Two bought microswitches report whether a valve is open or shut, and one part must hold them upright on the air cylinder's cover, either side of a 16 mm cam that moves along the cylinder axis between 4.4 and 28.6 mm above the cover. Their cases are 6.4 mm thick and centred on the left-to-right plane through that axis; their M2 screws lie 20.4 mm left at heights of 6.2 and 15.7 mm, and 20.4 mm right at 17.3 and 26.8 mm, and each switch needs 1 mm of setting toward and away from the cam. The cover offers two M3 threads 13.5 mm in front of the axis, 6 mm to each side, with a rail from 20.9 mm forward and a roof 32.5 mm up; the load is only the switches' light spring force, the air is dry and below 80 °C, and the 400 a year must need no press dies.

One piece for both switches, with a single bend, suits 400 a year without dies. I laser-cut it from 1.5 mm stainless 304, which needs no plating on its cut edges, and bend it to an inside radius of one thickness.

The uprights' rear face stands 3.2 mm in front of the axis, half a switch's thickness, so the switches lie flat on it and in line with the cam. An 18 mm gap between the uprights clears the cam by about 1.5 mm on each side, and the cut runs on into the foot.

The switch holes are horizontal slots, 2.2 mm wide and 4.2 mm long, which give the 1 mm of setting either way.

The foot is 32 mm wide and the uprights 50 mm over all. Outside the foot they start 3.5 mm up, so the bend ends 2.3 mm short of the slots and cannot distort them.

CAD program (CadQuery, mm):

```python
"""Switch bracket."""

from math import cos, radians, tan
import cadquery as cq

CLEAR = {3: 3.4, 4: 4.5, 6: 6.6}
STROKE = 20
BASE_Z = 187
END_T = 5
BARREL_L = 64
BARREL_Z = BASE_Z + END_T
COVER_Z = BARREL_Z + BARREL_L
TOP_Z = COVER_Z + END_T
SW_HX = -8.6  # lever's hinge along x
SW_HY = 7.6  # lever's hinge above the mounting holes
SW_REACH = 16  # lever's length from its hinge
SW_LIFT = 12.5  # lever's slope at rest
SW_ROLLER = 4.8  # roller diameter, 0 for a plain lever
SW_RISE = 3.4  # roller's axis above the lever
SW_T = 6.4  # case thickness
SW_PITCH = 9.5  # between the mounting holes
CAM_D = 16
CAM_LAND = 0.5
CAM_SLOPE = 25
CAM_MIDDLE = 267.5
SWITCH_X = 20.4
SWITCH_SWING = 8.9
SWITCH_SLOT = 2.2
SWITCH_TRIM = 1
SWITCH_HINGE = cq.Location((SW_HX, SW_HY, SW_T / 2))
SWITCH_TURN = cq.Location((0, 0, 0), (0, 0, 1), SW_LIFT - SWITCH_SWING)
PRESSED = cq.Vector(*(SWITCH_HINGE * SWITCH_TURN * cq.Location((SW_REACH, SW_RISE, 0))).toTuple()[0])  # the roller's axis
CAM_REACH = CAM_LAND / 2 + (CAM_D / 2 + PRESSED.y - SWITCH_X) * tan(radians(CAM_SLOPE)) + SW_ROLLER / 2 / cos(radians(CAM_SLOPE))
SWITCHES = [(-SWITCH_X, CAM_MIDDLE - CAM_REACH + PRESSED.x), (SWITCH_X, CAM_MIDDLE + STROKE + CAM_REACH - PRESSED.x)]
BRACKET_T, BRACKET_W, BRACKET_H, BRACKET_GAP, BRACKET_NOTCH_Y = 1.5, 50, 30, 18, 9
BRACKET_FOOT_W, BRACKET_FOOT_Y, BRACKET_WING_Z = 32, -18, 3.5
BRACKET_SCREWS = [(-6, -13.5), (6, -13.5)]
UP = (True, True, False)
SWITCH_HOLES = [(x, z + side * SW_PITCH / 2) for x, z in SWITCHES for side in (-1, 1)]

outer, inner = -SW_T / 2, -SW_T / 2 - BRACKET_T
bracket = (
    cq.Workplane("YZ")
    .polyline([(outer, 0), (BRACKET_FOOT_Y, 0), (BRACKET_FOOT_Y, BRACKET_T), (inner, BRACKET_T), (inner, BRACKET_H), (outer, BRACKET_H)])
    .close()
    .extrude(BRACKET_W / 2, both=True)
)
bracket = bracket.edges(cq.selectors.NearestToPointSelector((0, inner, BRACKET_T))).fillet(BRACKET_T)
bracket = bracket.edges(cq.selectors.NearestToPointSelector((0, outer, 0))).fillet(2 * BRACKET_T)

notch = cq.Workplane("XY").box(BRACKET_GAP, 2 * BRACKET_NOTCH_Y, BRACKET_H, centered=UP)  # the cam passes here
wings = (
    cq.Workplane("XY")
    .pushPoints([(-BRACKET_W / 2, 0), (BRACKET_W / 2, 0)])
    .box(BRACKET_W - BRACKET_FOOT_W, -2 * BRACKET_FOOT_Y, BRACKET_WING_Z, centered=UP)  # the bend ends short of the slots
)
screws = cq.Workplane("XY").pushPoints(BRACKET_SCREWS).circle(CLEAR[3] / 2).extrude(BRACKET_H)
slots = (
    cq.Workplane("XZ")
    .pushPoints([(x, z - TOP_Z) for x, z in SWITCH_HOLES])
    .slot2D(2 * SWITCH_TRIM + SWITCH_SLOT, SWITCH_SLOT)
    .extrude(-inner)
)

result = bracket.cut(notch).cut(wings).cut(screws).cut(slots)
```
